Hold a camera mast upright on the base plate of a model race car. The mast is a carbon tube, 5 outside, 3 inside and 200 long. Datum: mast axis at the plate's top face, in mm.

- The plate is 2.5 thick, with holes for countersunk M3 × 6 screws from below, 8 to the left and right of the axis.
- The tube's lower end stands 1.5 above the plate.
- In a frontal crash the camera pulls 17 N forward, 208 above the plate.
- Two circuit boards have their edges 5.5 behind the axis, the lower one 10 above the plate.
- A board post, 5.4 across, stands 9.5 left of the axis and 11 behind it.
- A broken tube must be replaceable from above, with the foot left in place. Tools can reach it from the right.
- 1,500 a year.

The crash moment is 17 × 208 = 3.5 N m, on a foot with little room behind it. That calls for a slim column on a wide flange, turned from 6061-T6.

The flange is 22 mm across and slips under the lower board, just clear of the post. Tipping forward about its edge, 11 mm from the axis, it pulls about 160 N on each of the two M3 screws. Its 4 mm thickness gives them 3.5 mm of metal thread, where plastic would be doubtful.

The column is 10 mm across, so it clears the boards by 0.5 mm, and 25 mm high. Its 5.05 mm bore is 23.5 mm deep, which spreads the moment along the tube.

Two M2.5 set screws, 10 and 20 mm up, enter from the right and lock the tube. They press on its wall at a point, so they must be tightened gently.

The flange and set-screw holes are drilled and tapped in a jig after turning.

CAD program (build123d, mm):

```python
"""Mast foot."""

from build123d import *

SIDES = (-1, 1)  # left, right
SET_D = 2.5
MAST_BORE = 5.05
FOOT_D, FOOT_T, FOOT_COLUMN, FOOT_H, FOOT_FLOOR, FOOT_HOLES, FOOT_SET = 22, 4, 10, 25, 1.5, 16, (10, 20)
BASE = (Align.CENTER, Align.CENTER, Align.MIN)
CUT = Mode.SUBTRACT


def outline(points, plane=Plane.XY, r=0):
    """A polygon through (u, v) or (u, v, corner radius)."""
    with BuildSketch(plane) as shape:
        Polygon(*[p[:2] for p in points], align=None)
        for p in points:
            if radius := (p[2] if len(p) > 2 else r):
                fillet(shape.vertices().sort_by_distance((*p[:2], 0))[0], radius)
    return shape.sketch


def section(*points):
    """The half section (r, z) of a round piece."""
    return outline(points, Plane.XZ)


def discs(d, spots=((0, 0),), z=0):
    with BuildSketch(Plane.XY.offset(z)) as shape:
        with Locations(*spots):
            Circle(d / 2)
    return shape.sketch


def rise(sketch, height, lean=0, mode=Mode.ADD):
    """Extrudes a level sketch up or down; with a draft angle it narrows on the way."""
    way, prisms = (0, 0, 1 if height > 0 else -1), []
    for face in sketch.faces():
        with BuildPart(mode=Mode.PRIVATE) as prism:
            extrude(face, abs(height), dir=way)
            if lean:
                draft([f for f in prism.faces() if abs(f.normal_at().Z) < 0.5], Plane(face.center(), z_dir=way), lean)
        prisms.append(prism.part)
    add(prisms, mode=mode)


def bore(d, start, way, length, mode=CUT):
    """A cylinder along any line."""
    with Locations(Plane(start, z_dir=way)):
        Cylinder(d / 2, length, align=BASE, mode=mode)


FOOT_PROFILE = [(FOOT_COLUMN / 2 - 0.4, FOOT_H), (FOOT_COLUMN / 2, FOOT_H - 0.4), (FOOT_COLUMN / 2, FOOT_T), (FOOT_D / 2 - 0.4, FOOT_T), (FOOT_D / 2, FOOT_T - 0.4), (FOOT_D / 2, 0)]

with BuildPart() as foot:
    revolve(section((0, 0), (0, FOOT_FLOOR), (MAST_BORE / 2, FOOT_FLOOR), (MAST_BORE / 2, FOOT_H), *FOOT_PROFILE), Axis.Z)
    rise(discs(3, [(s * FOOT_HOLES / 2, 0) for s in SIDES]), FOOT_T, mode=CUT)
    for z in FOOT_SET:
        bore(SET_D, (0, 0, z), (1, 0, 0), FOOT_COLUMN)

result = foot.part
```
